- Keeps dirt in a robot vacuum's bin when the blower is off, and lets it in when the blower runs.
- Datum: lower edge of the bin's dirt mouth, on its centreline.
- The mouth is 80 wide and 14.5 high, in an upright flat wall. The flap works on the inside of that wall.
- Above the mouth the wall is free up to 20.5; there the filter box slides in.
- The bin's floor is 5.4 below the datum.
- It must open by about 50° at 100 Pa, and fall shut by itself.
- Grit, hair and crumbs strike it at a few metres a second; the bin may be rinsed.
- Yearly number: 60,000.

A hinged door would need a pin that hair can jam. A sheet of NBR, glued to the wall along its top edge, bends and is its own hinge.

Thickness decides whether it opens. At 100 Pa the mouth's 80 × 14.5 mm gives 0.12 N. With rubber of about 5 MPa, a flap 0.5 thick bends by roughly 50°. At 1 mm it would be eight times stiffer and hardly move.

It is 85 × 22.5, cut from sheet with corners of 2. It overlaps the mouth by 2.5 at the sides and below, so that it closes against the wall. The lower edge stays 2.9 above the floor, so a little dirt lying there doesn't hold it open. The top edge is at 20, which leaves a strip 5.5 high for the glue and 0.5 to the filter box.

CAD program (OpenSCAD, mm):

```openscad
// Bin flap. It hangs from its top edge; suction lifts it, and it falls shut when the blower stops.
// y runs up the wall, and the mouth's lower edge, the datum, lies at y = 23; z runs from the wall into the bin.

$fn = 96;

MOUTH_X = 40;
FLAP_T = 0.5;
FLAP_Z = [20.5, 43];

module block(x0, x1, y0, y1, r = 0) {
    translate([x0 + r, y0 + r])
        offset(r = r)
            square([x1 - x0 - 2 * r, y1 - y0 - 2 * r]);
}

linear_extrude(FLAP_T)
    block(-MOUTH_X - 2.5, MOUTH_X + 2.5, FLAP_Z[0], FLAP_Z[1], 2);
```
